- A cross-piece under the middle of a dresser. It links the front and rear bottom rails, supports the two centre uprights and passes their load to a foot below.
- Rails: 36 high and 30 thick, inner faces 366 apart. At mid-length each has a notch in its inner face, 24.2 wide, 15 deep and full height.
- Uprights: 24 wide. They stand on the sill's ends, 24 above the underside of the rails.
- Dust panel: lies flat at that same level.
- Foot: 38 square, bearing on the underside 48 behind the middle. Its M8 stud stands 13 up and must be removable.
- Load: the foot pushes up with as much as 1,200 N.
- Quantity: 600 a year.

Between the foot below and the dust panel above there are just 24 mm, and a removable stud needs a metal thread in them.

The sill is oak, 24 thick and 395 long. Its ends narrow to 24 for the last 14.5 mm and enter the rail notches with 0.5 to spare. The shoulders meet the rails' inner faces.

An M8 T-nut goes in from above. A 23 mm counterbore, 11 deep, sinks its flange below the dust panel, and a 10 mm hole goes on through. The nut's barrel stops 3.5 mm above the underside, so the foot pulls up against wood.

That hole is the weak section, which is why the sill is 60 wide. The moment is 1,200 × 231 × 135 / 366 = 102 N m. On what is left there, it gives about 27 MPa, against some 90 at which oak breaks.

The part in OpenSCAD (millimetres):

```openscad
// Sill.

$fn = 96;

DEPTH = 444;
SETBACK = 9;
UPRIGHT = 24;
FOOT_Y = 270;
RAIL_D = 30;
SILL_W = 60;
SILL_T = 24;
END_GAP = 0.5;
NUT_D = 10;
NUT_SEAT = 13;
FLANGE_BORE = 23;
RAIL_SPAN = DEPTH - 2 * (SETBACK + RAIL_D);

SILL_L = RAIL_SPAN + RAIL_D - 2 * END_GAP;

eps = 0.01;

// Full-width body with a narrower tongue at each end
module sill() {
    linear_extrude(SILL_T) {
        square([SILL_W, RAIL_SPAN], center = true);
        square([UPRIGHT, SILL_L], center = true);
    }
}

difference() {
    sill();

    // Flange bore from the top, down to the nut seat
    translate([0, FOOT_Y - DEPTH / 2, 0]) {
        translate([0, 0, -eps])
            cylinder(d = NUT_D, h = SILL_T + 2 * eps);
        translate([0, 0, NUT_SEAT])
            cylinder(d = FLANGE_BORE, h = SILL_T - NUT_SEAT + eps);
    }
}
```
